A valve's wound solenoid coil, made 100,000 times a year, needs an enclosure that keeps coolant out to IP65, carries its plug and can be slid off a 22 mm tube. Measured outward from the valve body's end face, a 27 mm collar reaches to 4.46 mm and seats the coil's steel plate, the steel sleeve round the winding (40.4 mm) runs from there to 45.4 mm, and a nut presses on the outer end at 47 mm with about 0.9 kN over a ring of 27.6 to 30.2 mm; O-rings seal on the body (28 x 2) and under the nut (22 x 2). The plug's 29.8 mm square gasket sits 31.5 mm above the tube's axis, centred at 16.5 mm, with three blades and an M3 insert; the subplate is 23.5 mm below the axis, valves stand 50 mm apart, and the winding may reach 180 °C.

Coolant must find no joint between winding, blades and case, so I mould the case over the finished coil. Epoxy stands the heat, and as it is transfer-moulded at low pressure it doesn't displace the fine wire.

The block is 43.8 mm square at the outer end and tapers by 0.5° a side for release. That leaves at least 1.3 mm of resin over the steel sleeve and 1.6 mm to the subplate. The plug's seat is a 30 mm square pedestal round blades and insert.

At the body end the resin stops 0.2 mm short, so the nut's thrust goes through the steel plate to the collar. A 32.6 mm recess there leaves the O-ring 1.55 mm of height, which squeezes its 2 mm cord by 22%. Further in, the recess clears the collar.

The outer face is flat for nut and seal, apart from two shallow label fields that reach 0.6 mm under the nut's rim. The nut presses on the rest with 900 N / 111 mm² = 8 MPa.

CAD program (CadQuery, mm):

```python
"""Coil case."""

from math import radians, tan
import cadquery as cq

DRAFT = 0.6
SLOPE = tan(radians(DRAFT))
TUBE_D = 22
COLLAR_D = 27
COIL_L, COIL_W, COIL_R, COIL_DRAFT = 47, 43.8, 1.5, 0.5
COIL_GAP = 0.2  # the resin stands off the body, so that the yoke plate takes the nut's thrust
COVER_BORE = TUBE_D + 0.8
SEAT_X, SEAT_W, SEAT_Z = 16.5, 30, 31.5
LABEL_Y, LABEL_W, LABEL_H, LABEL_DEPTH = 16.7, 4.4, 26, 0.3
COIL_SEAL_D, FACE_SEAL_DEPTH = 32.6, 1.55  # for an O-ring 28 x 2
BLADE_W, BLADE_T, BLADE_PITCH, BLADE_H = 6.3, 0.76, 18, 11.5
PLATE_T, YOKE_COVER = 2.66, 1.6
YOKE_T, YOKE_BORE, YOKE_OPENING = 2.28, 35.8, 92  # the opening, in degrees, lets leads and blades out
EAR_W, EAR_Z = 9, 26
SLIT_W, SLIT_TURN = 3, 30  # plate and washer are slit in the yoke's opening, so that neither is a shorted turn
BOBBIN_X = SEAT_X - BLADE_PITCH / 2 - BLADE_T / 2
YOKE_X, YOKE_END = BOBBIN_X - PLATE_T, COIL_L - YOKE_COVER
BOBBIN_END = YOKE_END - PLATE_T
BARREL_D = 24.2  # 24 nested layers build 5.3 and their insulating wrap 0.3; the turns cross in the yoke's opening
LEAD_FLANGE = 1.4
WINDING_X = BOBBIN_X + LEAD_FLANGE
LUG_W, LUG_L, LUG_Z, LUG_H = 4.4, LEAD_FLANGE + PLATE_T, 19.5, 5.6
TANG_Z, TANG_H = LUG_Z + 1.3, 3
LEAD_Z, LEAD_W, LEAD_DEPTH, LEAD_L = 8.6, 1, 0.6, 4  # grooves in the flange lead the wire's ends past the layers to the tangs
BLADE_L, TANG_L = SEAT_Z + BLADE_H - TANG_Z, SEAT_X - WINDING_X + LUG_L
BLADE_OUTLINE = [(BLADE_W / 2, 0), (BLADE_W / 2, BLADE_L - 1), (BLADE_W / 2 - 0.6, BLADE_L), (0.6 - BLADE_W / 2, BLADE_L), (-BLADE_W / 2, BLADE_L - 1), (-BLADE_W / 2, 0)]
POWER_OUTLINE = [*BLADE_OUTLINE[:-1], (-BLADE_W / 2, TANG_H), (-TANG_L, TANG_H), (-TANG_L, 0)]
PLUG_SCREW = 3
INSERT_L = 6


def across(x):
    """The workplane across the coil's axis at x."""
    return cq.Workplane("YZ", origin=(x, 0, 0))


def make_leads(top):
    """The wire's two ends, which rise in grooves of the flange and are wrapped round the tangs."""
    floor = WINDING_X - LEAD_DEPTH
    return (
        cq.Workplane("XZ", origin=(0, -(BLADE_PITCH + BLADE_T) / 2, 0))
        .polyline([
            (floor + SLOPE * (LUG_Z + LUG_H - LEAD_Z), LEAD_Z),
            (WINDING_X + LEAD_DEPTH, LEAD_Z),
            (WINDING_X + LEAD_DEPTH, TANG_Z),
            (WINDING_X + LEAD_L, TANG_Z),
            (WINDING_X + LEAD_L, top),
            (floor + SLOPE * (LUG_Z + LUG_H - top), top),
        ])
        .close()
        .extrude(LEAD_W)
        .mirror("XZ", union=True)
    )


def make_bobbin():
    """The wound bobbin as a full body, with its lugs and the wire's ends."""
    side, root, top = BLADE_PITCH / 2, BARREL_D / 2, LUG_Z + LUG_H
    foot = (LUG_W + 0.3) / 2
    head = foot - SLOPE * (top - root)
    lugs = (
        across(BOBBIN_X)
        .polyline([(side - foot, root), (side + foot, root), (side + head, top), (side - head, top)])
        .close()
        .extrude(LEAD_FLANGE)
        .mirror("XZ", union=True)
        .cut(make_leads(top))
    )
    lug_ends = (
        across(BOBBIN_X)
        .pushPoints([(-side, LUG_Z + LUG_H / 2), (side, LUG_Z + LUG_H / 2)])
        .rect(LUG_W, LUG_H)
        .extrude(-PLATE_T)
    )
    return (
        across(BOBBIN_X)
        .circle(YOKE_BORE / 2)
        .extrude(BOBBIN_END - BOBBIN_X)
        .union(lugs)
        .union(lug_ends)
        .union(make_leads(TANG_Z + TANG_H))
    )


def make_yoke():
    """An open sleeve that carries the flux from the plate to the washer."""
    side = YOKE_BORE * tan(radians(YOKE_OPENING / 2))
    opening = (
        across(YOKE_X)
        .polyline([(0, 0), (side, YOKE_BORE), (-side, YOKE_BORE)])
        .close()
        .extrude(YOKE_END - YOKE_X)
    )
    return (
        across(YOKE_X)
        .circle(YOKE_BORE / 2 + YOKE_T)
        .circle(YOKE_BORE / 2)
        .extrude(YOKE_END - YOKE_X)
        .cut(opening)
    )


def make_slit(x):
    return across(x).center(0, YOKE_BORE / 2).rect(SLIT_W, YOKE_BORE).extrude(PLATE_T)


def make_yoke_plate():
    ear = across(YOKE_X).center(0, EAR_Z / 2).rect(EAR_W, EAR_Z).extrude(PLATE_T)
    return (
        across(YOKE_X)
        .circle(YOKE_BORE / 2)
        .extrude(PLATE_T)
        .union(ear)
        .cut(make_slit(YOKE_X).rotate((0, 0, 0), (1, 0, 0), SLIT_TURN))
    )


def make_yoke_washer():
    return across(BOBBIN_END).circle(YOKE_BORE / 2).extrude(PLATE_T).cut(make_slit(BOBBIN_END))


def make_earth_blade():
    return (
        cq.Workplane("YZ", origin=(BOBBIN_X, 0, TANG_Z))
        .polyline(BLADE_OUTLINE)
        .close()
        .extrude(BLADE_T)
    )


def make_power_blades():
    return (
        cq.Workplane("XZ", origin=(SEAT_X, (BLADE_PITCH + BLADE_T) / 2, TANG_Z))
        .polyline(POWER_OUTLINE)
        .close()
        .extrude(BLADE_T)
        .mirror("XZ", union=True)
    )


def make_threaded_insert():
    """The insert's full outside form."""
    return cq.Workplane("XY", origin=(SEAT_X, 0, SEAT_Z)).circle((PLUG_SCREW + 1) / 2).extrude(-INSERT_L)


def coil_inserts():
    """All that the case is moulded over except the threaded insert, with the bore filled."""
    return (
        across(YOKE_X)
        .circle(BARREL_D / 2)
        .extrude(YOKE_END - YOKE_X)
        .union(make_bobbin())
        .union(make_yoke_plate())
        .union(make_yoke_washer())
        .union(make_yoke())
        .union(make_power_blades())
        .union(make_earth_blade())
    )


def make_coil_block():
    """The coil's outside form, with the room that the mould keeps free at both ends of the bore."""
    block = (
        cq.Workplane("ZY", origin=(COIL_L, 0, 0))
        .sketch()
        .rect(COIL_W, COIL_W)
        .vertices()
        .fillet(COIL_R)
        .finalize()
        .extrude(COIL_L - COIL_GAP, taper=COIL_DRAFT)
        .faces("<X")
        .edges()
        .fillet(0.9)
    )
    seat_h = SEAT_Z - YOKE_BORE / 2
    seat_foot = SEAT_W + 2 * SLOPE * seat_h
    seat = (
        cq.Workplane("XY", origin=(SEAT_X, 0, YOKE_BORE / 2))
        .rect(seat_foot, seat_foot)
        .workplane(offset=seat_h)
        .rect(SEAT_W, SEAT_W)
        .loft(ruled=True)
    )
    labels = (
        across(COIL_L)
        .pushPoints([(-LABEL_Y, 0), (LABEL_Y, 0)])
        .rect(LABEL_W, LABEL_H)
        .extrude(-LABEL_DEPTH)
        .edges("|X")
        .fillet(0.5)
    )
    collar_room = (
        cq.Workplane("XY")
        .polyline([
            (0, 0),
            (0, COIL_SEAL_D / 2),
            (FACE_SEAL_DEPTH, COIL_SEAL_D / 2),
            (FACE_SEAL_DEPTH, (COLLAR_D + 0.6) / 2),
            (YOKE_X, (COLLAR_D + 0.4) / 2),
            (YOKE_X, 0),
        ])
        .close()
        .revolve(360, (0, 0, 0), (1, 0, 0))
    )
    cover_bore = across(COIL_L).circle(COVER_BORE / 2).extrude(-YOKE_COVER)
    return block.union(seat).cut(labels).cut(collar_room).cut(cover_bore)


result = make_coil_block().cut(coil_inserts()).cut(make_threaded_insert())
```
